The rear end of a plasma gun is closed by a fixed round plate that holds the cable gland. This part fills the ring between that plate and the gun's housing. Datum: the housing's rear end; sizes run rearwards.

- Housing: 90 mm outside, 78 mm bore. This part must centre in it and carry on its outside.
- Plate: 71.8 mm in diameter, from 4 to 10 mm. Its screw heads reach a diameter of 69.5 mm.
- For service the part slides back over plate, gland (38 mm across corners) and conduit (25 mm), with all lines connected.
- Four holes, 3.4 mm at least, run through the housing's wall on a radius of 42 mm, at 22.5° and every 90°. They lead to M3 threads, 10 deep, which begin 51 mm ahead of the datum.
- The conduit's pull goes into the plate, not into this part.
- Indoors, up to 40 °C; touched by hand.

Annual quantity: 500.

Because the gland plate stays put, this can be a plain ring, and the bore decides everything. At 72 mm it passes the plate with 0.1 mm all round, and everything behind the plate is smaller.

I turn it from 6061 tube and anodise it. It is 10 mm long, flush with the plate's rear face, and 90 mm outside. A spigot 2 mm long and 77.9 mm in diameter centres it in the housing.

The housing's holes invite long M3 screws from the rear, which hold ring and housing together. With heads sunk 7 mm deep, 3 mm of metal stays under them. A standard 60 mm screw then crosses 3 + 51 mm and has 6 mm left in the thread, twice its diameter.

The sinks are 7 mm across on a radius of 42 mm, so they break through the outside by 0.5 mm. I accept that: the 5.5 mm heads still lie inside the outline, and a smaller radius would miss the housing's holes. But a plain sink would open the outside over a width of 3.7 mm, and the two edges there would be wedges of only 30°, too sharp for a part that is touched by hand. So I round them to 0.3 mm, which widens each opening to 4.9 mm at its narrowest. A 4 mm end mill cuts sink and rounding together, before anodising.

The model, in OpenSCAD:

```openscad
// Rear cap. For service it slides back over gland plate, gland and conduit.
// Its rear face lies on z = 0 and z runs forwards; the housing's rear end is at z = 10.

$fn = 192;

WALL = 2;  // length of the spigot
GUN_R = 45;
EDGE = 0.4;
S_REAR = 10;
TIE_R = 42;
REAR_TIE_ANGLE = 22.5;
TIE_SEAT = 7;
TIE_SUNK = 7;
TIE_ROUND = 0.3;  // radius of the edges where a sink breaks through the outside
REAR_BORE = 78;
FIT = 0.05;
CAP_BORE = 72;
CLEAR_3 = 3.4;
eps = 0.01;

function circle_of(radius, count, start) =
    [for (k = [0 : count - 1]) let (a = start + 360 * k / count) [radius * cos(a), radius * sin(a)]];

// Holes along z.
module drill(points, d, start, end) {
    for (p = points)
        translate([p[0], p[1], start])
            cylinder(d = d, h = end - start);
}

REAR_TIES = circle_of(TIE_R, 4, REAR_TIE_ANGLE);

// Sinks for the screws' heads. They are joined to a ring just outside the part,
// so that the offsets round the edges where they break through.
module sinks() {
    translate([0, 0, -eps])
        linear_extrude(height = TIE_SUNK + eps)
            offset(r = -TIE_ROUND)
                offset(delta = TIE_ROUND) {
                    for (p = REAR_TIES)
                        translate([p[0], p[1]])
                            circle(d = TIE_SEAT);
                    difference() {
                        circle(r = GUN_R + 1);
                        circle(r = GUN_R + eps);
                    }
                }
}

// Revolved section. Its square outside corners are broken.
module body() {
    bore_r = CAP_BORE / 2;
    spigot_r = REAR_BORE / 2 - FIT;
    top = S_REAR + WALL;

    rotate_extrude()
        polygon([
            [bore_r + EDGE, 0],
            [GUN_R - EDGE, 0],
            [GUN_R, EDGE],
            [GUN_R, S_REAR - EDGE],
            [GUN_R - EDGE, S_REAR],
            [spigot_r, S_REAR],
            [spigot_r, top - EDGE],
            [spigot_r - EDGE, top],
            [bore_r + EDGE, top],
            [bore_r, top - EDGE],
            [bore_r, EDGE]
        ]);
}

difference() {
    body();
    drill(REAR_TIES, CLEAR_3, -eps, S_REAR + eps);
    sinks();
}
```
